A gesturing robot's right upper arm is a shell in two halves; this is the rear one. Datum: the shoulder's lift axis, in the parting plane. Sizes run down the arm and outboard.

- Lift servo: rear horn 26.5 mm behind the datum, four M3 threads on a 14 mm circle, hidden by a snap-in 32 mm cap. Its holder, 47.4 mm deep fore and aft, passes into the shoulder and allows 70° of lift.
- Twist servo: 25 × 32 mm, middle 107.5 mm down, reaching 33 mm back.
- Two bearings, 37 × 7 mm, starting 129 and 152 mm down, each loaded with about 70 N. The shell must grip them.
- A 56 mm neck turns in the lower end, 177 mm down.
- A 3 mm lead runs from the twist servo, outboard, into a chamber between the bearings, 138 to 150 mm down. It lies there as a spiral of one turn, which winds in as the elbow twists by 180°.
- Front half: 6 mm pegs, reaching 1.8 mm behind the parting plane, with screw pilots, at (down, outboard) 68, 28; 74, -27; 133, ±27; 155, ±27.
- A trim plate snaps in outboard, 89 mm down, on the parting plane.
- The halves may differ by 0.4 mm in length.
- 120 a year.

The shell is also the arm's frame: horn, servo and bearings all seat in it. Sintered PA12 gives a 2 mm skin with ribs, grooves and bosses inside, at a volume that would never repay a mould.

At the top, half a ball of 54 mm radius surrounds the joint. A boss reaches in to the horn, and a 4 mm floor under the cap's recess ties it to the skin.

The bearings must be gripped, so the half stops 0.3 mm short of the parting plane. The screws then draw it onto the outer rings and not onto the other half. The servo sits loose, with 0.2 mm of play, and leaves the bending to the bearings.

Six close sockets could lose all their play if the halves differ by 0.4 mm. Only one, outboard at 133 mm, is close at 6.4 mm. The one at 68 mm is a slot along the arm, and the others are 7 mm. Screw holes of 3.6 mm follow the same play. All screws enter from behind, out of the visitor's sight.

The part in build123d (millimetres):

```python
"""Upper arm rear right. The origin is the brief's datum; z runs up the arm, so sizes down it are negative, and y runs to the rear.
It is built as the left arm's half, with +x outboard, and mirrored at the end, which puts outboard at -x."""

import functools
import math
from bisect import bisect
from itertools import accumulate
from build123d import *

SIDES = (-1, 1)  # the robot faces -y: its right, then its left
FRONT, REAR = -1, 1
CUT, KEEP = Mode.SUBTRACT, Mode.INTERSECT
CLEAR = {3: 3.4, 4: 4.5, 5: 5.5, 6: 6.6, 8: 9}  # clearance holes for metric screws
PILOT = 2.3  # for 2.9 mm tapping screws in nylon
TUB = [(10, 279, 283, 302, 2.6, 2.15), (80, 276, 280, 298, 2.6, 2.15), (142, 273, 277, 295, 2.6, 2.15), (153, 271, 275, 293, 2.6, 2.15),
       (160, 265, 269, 287, 2.6, 2.15), (168, 254, 258, 276, 2.6, 2.15), (176, 242, 246, 264, 2.6, 2.15)]
TAB_W = 12
BEARING = (25, 37, 7)  # 6805
BIG = dict(nose=17, tail=45, w=34, h=41, horn=26.5, disc=5.7, screws=(-30, 11))
SMALL = dict(nose=12, tail=33, w=25, h=32, horn=20.5, disc=4.2, screws=(-21, 8))
HORN_D = 20
HORN_PCD = 14
FORK_T = 3
PLAY = 0.2
SKIN_T = 2
BALL_R = 54
SLOT_END = 195
SLOT_START = 35
CAP_D = 32
CAP_FLOOR = 47  # from the ball's centre to the floor under each of its caps
SNAP = dict(bore=21, catch=11.5, end=13.8, barb=0.75, finger=1.05, root=2)  # of caps and arm plates
UPPER_L = 213
UPPER_END = -177
UPPER = [(-20, 34, 36, 36, 2, 2, 0, 3), (-50, 37, 39, 39, 2.1, 2.1, 0, 3), (-88, 44, 43, 43, 2.2, 2.2, 0, 0), (-130, 43, 42, 42, 2.2, 2.2, 0, 0),
         (-162, 41, 41, 41, 2.1, 2.1, 0, 0), (-172, 39, 39, 39, 2, 2, 0, 0), (-180, 34, 34, 34, 2, 2, 0, 0)]
FORE = [(35, 37, 39, 39, 2.2, 2.2, 0, 4), (5, 43, 44, 44, 2.2, 2.2, 0, 2), (-35, 49, 47, 47, 2.2, 2.2, 0, -2), (-80, 45, 44, 44, 2.15, 2.15, 0, -2),
        (-129, 38, 38, 38, 2, 2, 0, 0)]
PLATE = dict(z=(-132, -46), w=58, thick=4, snap=(44, 0, -89))
TWIST = dict(foot=46, flange=(52, 3), seats=(54, 77), chamber=(63, 75), bore=20.5, floor=4, window=14, screws=(38, 22), neck=56)
TWIST_FACE = 85
UPPER_SCREWS = [(28, -68), (-27, -74), *((s * 27, z - UPPER_L) for z in (TWIST["chamber"][0] - 5, TWIST["chamber"][1] + 5) for s in SIDES)]
HALF_GAP, HALF_PEG, HALF_SEAT = 0.6, (6, 1.8), 5
HALF_FREE, HALF_HOLE = 7, 3.6  # sockets and screw holes (ISO 273 coarse) with room for halves that shrink unequally
HAND = [(4, 37, 37, 37, 2, 2, 0, 0), (-25, 36, 40, 40, 2.1, 2.1, 0, 1), (-55, 29, 45, 44, 2.4, 2.4, 0, 6), (-80, 20, 45, 46, 3, 3, 0, 9), (-104, 16, 38, 42, 3, 3, 0, 11)]
JAW = [(14, 9, 7, 9, 2, 2, -88), (19, 24, 15, 24, 2, 2, -83), (31, 42, 34, 46, 2, 2, -73), (50, 60, 62, 62, 2.1, 2, -57), (75, 74, 88, 68, 2.25, 2.1, -39),
       (98, 81, 103, 66, 2.4, 2.2, -27), (120, 81, 108, 62, 2.4, 2.2, -23), (142, 80, 108, 60, 2.3, 2.2, -22)]
NOSE = [(73, 7, 3, 6, 2, 2, -125), (77, 14, 8, 9, 1.7, 2, -124), (83, 14, 14, 9, 1.6, 2, -124), (95, 10, 11, 9, 1.7, 2, -124), (112, 7, 7, 7, 2, 2, -126)]


class Skin:
    """A smooth skin through rows of level sections, and the solids that lie a given depth inside it."""

    def __init__(self, rows, lean=0.0):
        self.rows, self.lean = sorted((*row, 0, 0)[:8] for row in rows), lean
        pairs = list(zip(self.rows, self.rows[1:]))
        steps = [math.hypot(b[0] - a[0], max(abs(v - u) for u, v in zip(a[1:4], b[1:4]))) for a, b in pairs]
        rates = [[(v - u) / h for u, v in zip(a, b)] for (a, b), h in zip(pairs, steps)]
        self.slopes, self.run = [rates[0], *rates], [0, *accumulate(steps)]
        for _ in range(30):  # settles to a cubic spline, whose curvature has no steps
            for k, (h, g) in enumerate(zip(steps, steps[1:])):
                self.slopes[k + 1] = [((3 * p - a) * g + (3 * q - b) * h) / (2 * (h + g)) for p, q, a, b in zip(rates[k], rates[k + 1], self.slopes[k], self.slopes[k + 2])]
            for end, near in ((0, 1), (-1, -2)):
                self.slopes[end] = [2 * p - a for p, a in zip(rates[end], self.slopes[near])]

    def on(self, s, turn):
        k = min(max(bisect(self.run, s) - 1, 0), len(self.rows) - 2)
        h = self.run[k + 1] - self.run[k]
        t = (s - self.run[k]) / h
        wa, wp, wb, wq = (1 + 2 * t) * (1 - t) ** 2, t * (1 - t) ** 2 * h, t * t * (3 - 2 * t), t * t * (t - 1) * h
        z, half, front, rear, full_front, full_rear, y, x = (wa * a + wp * p + wb * b + wq * q for a, b, p, q in zip(*self.rows[k:k + 2], *self.slopes[k:k + 2]))
        across, ahead = math.sin(math.radians(turn)), math.cos(math.radians(turn))
        deep, n = (front, full_front) if ahead > 0 else (rear, full_rear)
        r = (abs(across) ** n + abs(ahead) ** n) ** (-1 / n)
        return x + (half - self.lean * deep * abs(ahead) * r) * across * r, y - deep * ahead * r, z

    def facing(self, s, turn):
        u, v = ([b - a for a, b in zip(self.on(s - e, turn - f), self.on(s + e, turn + f))] for e, f in ((0, 0.01), (0.01, 0)))
        n = (u[1] * v[2] - u[2] * v[1], u[2] * v[0] - u[0] * v[2], u[0] * v[1] - u[1] * v[0])
        return tuple(c / math.hypot(*n) for c in n)

    def point(self, s, turn, depth=0):
        return tuple(p - depth * n for p, n in zip(self.on(s, turn), self.facing(s, turn))) if depth else self.on(s, turn)

    def station(self, z, turn, depth=0):
        """How far up the rows the skin reaches the height z."""
        low, high = 0, self.run[-1]
        below, above = (self.point(s, turn, depth)[2] - z for s in (low, high))
        if below >= 0 or above <= 0:
            return low if below >= 0 else high
        while True:
            s = (low * above - high * below) / (above - below)
            miss = self.point(s, turn, depth)[2] - z
            if abs(miss) < 0.002:
                return s
            low, below, high, above = (s, miss, high, above * 0.8) if miss < 0 else (low, below * 0.8, s, miss)

    def level(self, z, turn, depth=0):
        return (*self.point(self.station(z, turn, depth), turn, depth)[:2], z)

    def seat(self, z, turn, depth=0):
        """The plane that faces out of the skin at height z, turn degrees round from the front."""
        s = self.station(z, turn)
        normal = Vector(self.facing(s, turn))
        return Plane(self.point(s, turn, depth), x_dir=Vector(0, 0, 1).cross(normal), z_dir=normal)

    def tab(self, z, turn, wall, below, above):
        """The plane of a flat tab that just touches the inside of the wall."""
        seat, reach = self.seat(z, turn, wall), math.dist(self.level(z, turn + 1, wall), self.level(z, turn, wall))
        spots = [(z + v * seat.y_dir.Z, turn + u / reach) for u in span(TAB_W) for v in (-below, 0, above)]
        return seat.offset(min(seat.to_local_coords(Vector(self.level(*spot, wall))).Z for spot in spots))

    def heights(self, z0, z1, depth, count):
        low, high = self.station(z0, 90, depth), self.station(z1, 90, depth)
        return [z0, *(self.point(low + (high - low) * k / count, 90, depth)[2] for k in range(1, count)), z1]

    def ring(self, z, depth=0, around=48):
        return Wire(Edge.make_spline([self.level(z, 180 + 360 * k / around, depth) for k in range(around)], periodic=True, parameters=list(range(around + 1))))

    @functools.cache
    def solid(self, z0, z1, depth=0, count=12, around=48):
        return Solid.make_loft([self.ring(z, depth, around) for z in self.heights(z0, z1, depth, count)])

    def slim(self, z0, z1, depth=0, count=10):
        return self.solid(z0, z1, depth, count, 20)


tub_skin, upper_skin, fore_skin, hand_skin, jaw_skin, nose_skin = (Skin(rows) for rows in (TUB, UPPER, FORE, HAND, JAW, NOSE))


def block(xs, ys, zs, mode=Mode.ADD):
    add(Solid.make_box(*(abs(b - a) for a, b in (xs, ys, zs)), Plane((min(xs), min(ys), min(zs)))), mode=mode)


def rods(starts, way, d, length, mode=Mode.ADD):
    add([Solid.make_cylinder(d / 2, length, Plane(tuple(start), z_dir=way)) for start in starts], mode=mode)


def bores(starts, way, d, length):
    rods(starts, way, d, length, CUT)


def turned(profile, mode=Mode.ADD):
    """Revolves (radius, z) corners about z."""
    add(Solid.revolve(Face(Wire.make_polygon([(r, 0, z) for r, z in profile])), 360, Axis.Z), mode=mode)


def prism(face, plane, length, mode=Mode.ADD):
    add(Solid.extrude(plane * face, plane.z_dir * length), mode=mode)


def span(size):
    return -size / 2, size / 2


def circle(pcd, z=0, first=45, count=4, at=(0, 0)):
    return [(at[0] + pcd / 2 * math.cos(a), at[1] + pcd / 2 * math.sin(a), z) for a in (math.radians(first + 360 * k / count) for k in range(count))]


def aim(at, way):
    """A place whose z points that way."""
    return Location(Plane(tuple(at), z_dir=way))


UP = Vector(0, 0, 1)
X = Vector(1, 0, 0)
Y = Vector(0, 1, 0)


def slot_face(length, width, middle=0):
    with BuildSketch() as sketch, Locations((0, middle)):
        SlotOverall(length, width, rotation=90)
    return sketch.face()


SERVO_TWIST = Rot(0, 0, -90)  # axis along z, nose to the front
FORK_HALF, FORK_HIGH = (BIG[key] / 2 + PLAY + FORK_T for key in ("h", "w"))


def snap_socket(place, depth):
    r = SNAP["bore"] / 2
    with BuildPart() as socket:
        turned([(0, 10), (r, 10), (r, -SNAP["catch"]), (r + 1, -SNAP["catch"]), (r + 1, -SNAP["end"] - 0.5), (r, -SNAP["end"] - 0.5), (r, -depth), (0, -depth)])
    add(place * socket.part, mode=CUT)


def horn_boss(size):
    """Takes out of a shell's room the two bosses that sit on a servo's horns."""
    for end in SIDES:
        rods([(0, end * size["horn"], 0)], Y * end, 27, 40, CUT)


def horn_holes(size, surface):
    for end in SIDES:
        bores([(x, end * size["horn"], z) for x, z, _ in circle(HORN_PCD)], Y * end, CLEAR[3], 4)
        snap_socket(aim((0, end * (surface - 3), 0), Y * end), surface - 3 - size["horn"] - 4)
        bores([(0, end * (surface - 3), 0)], Y * end, CAP_D + 0.8, 10)


def servo_ribs(place):
    """Takes out of a shell's room the two ribs that hold a small servo."""
    with BuildPart() as ribs:
        for end in SIDES:
            block(span(120), span(SMALL["w"] + 8), (end * (SMALL["h"] / 2 - 3), end * (SMALL["h"] / 2 + 2.2)))
    add(place * ribs.part, mode=CUT)


def servo_seat(place):
    """The servo floats in it, so that the bearings and not its shaft carry the link."""
    with BuildPart() as seat:
        block((-SMALL["tail"] - PLAY, SMALL["nose"] + PLAY), span(SMALL["w"] + 2 * PLAY), span(SMALL["h"] + 2 * PLAY))
        rods([(0, 0, -SMALL["horn"] - 1)], UP, HORN_D + 3, 2 * SMALL["horn"] + 3)
    add(place * seat.part, mode=CUT)


def bearing_seat(z, below):
    """A groove for a bearing that stands at z, flared at the parting; the halves are drawn onto its outer ring."""
    _, outside, width = BEARING
    bores([(0, 0, z - below)], UP, outside - 3.5, below + width + 3)
    bores([(0, 0, z - PLAY)], UP, outside, width + 2 * PLAY)
    with BuildPart() as flare:
        for y, grow in ((-1.5, 0), (0, 2), (1.5, 0)):
            with BuildSketch(Plane.XZ.offset(y)), Locations((0, z + width / 2)):
                Rectangle(outside - 0.2 + grow, width + PLAY + grow)
        loft(ruled=True)
    add(flare.part, mode=CUT)


def shell_half(whole, way, screws):
    """The front or rear half of a link; tapping screws from behind draw the halves together. The spigot at each screw stays short,
    so that the halves bear on the servo's horns and clamp the bearings. Two on the outer side line them up: one in a close socket, one in a slot along the link."""
    d, tip = HALF_PEG
    with BuildPart() as piece:
        add(whole)
        block(span(200), (way * HALF_GAP / 2, way * 100), span(600), KEEP)
        if way == FRONT:
            rods([(x, -1, z) for x, z in screws], Y, d, tip + 0.6)
            add([Solid.make_cone(d / 2, d / 2 - 0.4, 0.4, Plane((x, tip - 0.4, z), z_dir=Y)) for x, z in screws])
            bores([(x, tip, z) for x, z in screws], -Y, PILOT, 12)
        else:
            close, slot, snug = max(screws[2:]), max(screws[:2]), d + 2 * PLAY
            for pair, travel in ((screws[:2], HALF_GAP / 2), (screws[2:], HALF_GAP)):
                for x, z in pair:
                    if (x, z) == slot:
                        prism(slot_face(HALF_FREE, snug), Plane((x, 0, z), x_dir=X, z_dir=Y), tip + travel, CUT)
                    else:
                        bores([(x, 0, z)], Y, snug if (x, z) == close else HALF_FREE, tip + travel)
            bores([(x, 0, z) for x, z in screws], Y, HALF_HOLE, HALF_SEAT)
            bores([(x, HALF_SEAT, z) for x, z in screws], Y, 6.4, 60)
    return piece.part


def screw_bosses(screws):
    rods([(x, -13, z) for x, z in screws], Y, 10, 70, CUT)
    for x, z in screws:
        block((x - 1, x + 1), (-60, 0), (z - 4, z + 4), CUT)


@functools.cache
def upper_arm():
    """Shoulder ball and upper arm."""
    servo = Pos(0, 0, TWIST_FACE + SMALL["horn"] - UPPER_L) * SERVO_TWIST
    seats, (floor, roof) = ([z - UPPER_L for z in TWIST[key]] for key in ("seats", "chamber"))
    with BuildPart() as room:
        Sphere(BALL_R - SKIN_T, rotation=(90, 0, 0))
        add(upper_skin.slim(UPPER_END + 2.5, -24, SKIN_T))
        horn_boss(BIG)
        for end in SIDES:  # the floor of each cap's recess ties the horn's boss to the ball
            rods([(0, end * CAP_FLOOR, 0)], Y * end, BALL_R, 10, CUT)
        servo_ribs(servo)
        for z, way, boss in ((floor, -1, 11), (roof, 1, 13)):
            block(span(120), span(120), (z, z + way * 2.5), CUT)
            rods([(0, 0, z)], UP * way, BEARING[1] + 7, boss, CUT)
        screw_bosses(UPPER_SCREWS)
        rods([Vector(PLATE["snap"]) - X * SNAP["catch"]], X, SNAP["bore"] + 5, 20, CUT)
    with BuildPart() as slot:
        spoke = lambda r, angle: Vector(-r * math.cos(math.radians(angle)), r * math.sin(math.radians(angle)))
        edge, bevel, end = spoke(BALL_R - SKIN_T, -SLOT_START), spoke(12, -SLOT_START - 35), spoke(1, SLOT_END - 28)  # the bevelled edge lifts a finger off the lift servo's holder
        with BuildSketch(Plane.XZ):
            Polygon((0, 0), edge - bevel, edge + bevel, (-70, -40), (-70, 70), (85, 70), end * 85, align=None)
        extrude(amount=FORK_HALF + 1, both=True)
        rods([(0, 0, 0)], (end.X, 0, end.Y), 2 * FORK_HALF + 2, 70)
    with BuildPart() as whole:
        Sphere(BALL_R, rotation=(90, 0, 0))
        add(upper_skin.slim(UPPER_END, -22))
        add(room.part, mode=CUT)
        add(slot.part, mode=CUT)
        horn_holes(BIG, BALL_R)
        bores([Vector(PLATE["snap"]) + X * 5], -X, SNAP["bore"], SNAP["end"] + 5)
        servo_seat(servo)
        for z in seats:
            bearing_seat(z, 3)
        bores([(0, 0, UPPER_END - 1)], UP, TWIST["neck"] + 2, 5)
        prism(slot_face(34, 6.5), Plane((35.5, 0, roof - 1)), 4, CUT)  # the lead is laid in here
    return whole.part


@functools.cache
def make_upper_arm_rear_left():
    return shell_half(upper_arm(), REAR, UPPER_SCREWS)


part = make_upper_arm_rear_left()

with BuildPart() as piece:
    add(part)
    mirror(about=Plane.YZ, mode=Mode.REPLACE)

result = piece.part
```
